- Job: keep a loudspeaker and a slide switch in their seats on the inside of a toy's back wall.
- Datum: the axis of a 5 mm boss on that wall, seen from inside. Height zero is the switch's rear face; plus points away from the wall.
- Boss: ends at +3 mm, bored for a 2.3 mm tapping screw.
- Speaker: 27 mm across; centre 16 mm right and 6 mm down; magnet 15 mm across, its rear face at -1.4 mm; mass 5 g.
- Switch: centre 4 mm left and 9.4 mm up; body 12.7 wide, 6.7 mm high. Three solder pins, 0.8 x 1.2 mm at 4.7 mm pitch, stand along its centreline and must stay free.
- Loads: 10 N from a finger pushing the switch inward; 5 N from the speaker in a fall, taken at 100 g.
- Dry, indoors. 200,000 a year.

Two components sit either side of one boss, at different heights. One ABS moulding with two arms holds both under a single screw.

The arms are 4 mm wide and 3 mm thick. The short one laps 1.75 mm over the switch's lower edge and stops 1 mm short of the pins. The long one ends over the magnet, 4 mm from its centre, where a 3 mm pad 1.4 mm high makes up the difference in height.

The 7.6 mm hub has a socket 3 mm deep. The boss bottoms in it, so the screw tightens against the boss and doesn't bend the arms.

The finger pushes at the switch's centre, but the arm holds only the lower edge. The switch tips about its lower front edge, 3.35 mm from the finger and 1.75 mm from the arm's tip, so the tip takes 10 × 3.35 / 1.75 = 19 N. The speaker tips about its rim, 13.5 mm from its centre and 9.5 mm from the pad, so the pad takes 5 × 13.5 / 9.5 = 7.1 N.

With section modulus 4 × 3² / 6 = 6 mm³, the switch's 19 N acts 4.9 mm from the hub and gives 16 MPa. The speaker's 7.1 N at 9.6 mm gives 11 MPa. The strength of ABS is about 40 MPa. Arms 2 mm thick would have a modulus of only 2.67 mm³, and the short one would reach 35 MPa, with almost no margin. The thickness extends away from the wall, clear of the switch.

CAD program (build123d, mm):

```python
"""Speaker clamp. One arm holds the switch in its seat, and the other, by a pad, the speaker.
The origin is the brief's datum, but z points toward the wall, against the brief's heights; x points right and y down."""

from build123d import *

CLEAR_D = 2.6
BOSS_D = 5
SPEAKER_Z = 94
SPEAKER_T = 5
SWITCH_AT, SWITCH_SIZE = (-20, 109.4), (12.7, 6.7, 6.4)
CLAMP_SCREW = (-16, 100)

(x, z), (sx, sz) = CLAMP_SCREW, SWITCH_AT
over_speaker = (-x - 4, z - SPEAKER_Z)
with BuildPart() as clamp:
    with BuildSketch():
        for end in (over_speaker, (sx - x, z - sz + 3.6)):
            SlotCenterPoint((end[0] / 2, end[1] / 2), end, 4)
    extrude(amount=-3)  # at 2 thick, the switch's arm would have almost no margin
    with BuildSketch():
        with Locations(over_speaker):
            Circle(1.5)
    extrude(amount=SWITCH_SIZE[2] - SPEAKER_T, taper=1)
    with BuildSketch():
        Circle(3.8)
    extrude(amount=-4.4, taper=1)
    with BuildSketch():
        Circle(BOSS_D / 2 + 0.15)
    extrude(amount=-3, taper=1, mode=Mode.SUBTRACT)
    with BuildSketch():
        Circle(CLEAR_D / 2)
    extrude(amount=-5, mode=Mode.SUBTRACT)

result = clamp.part
```
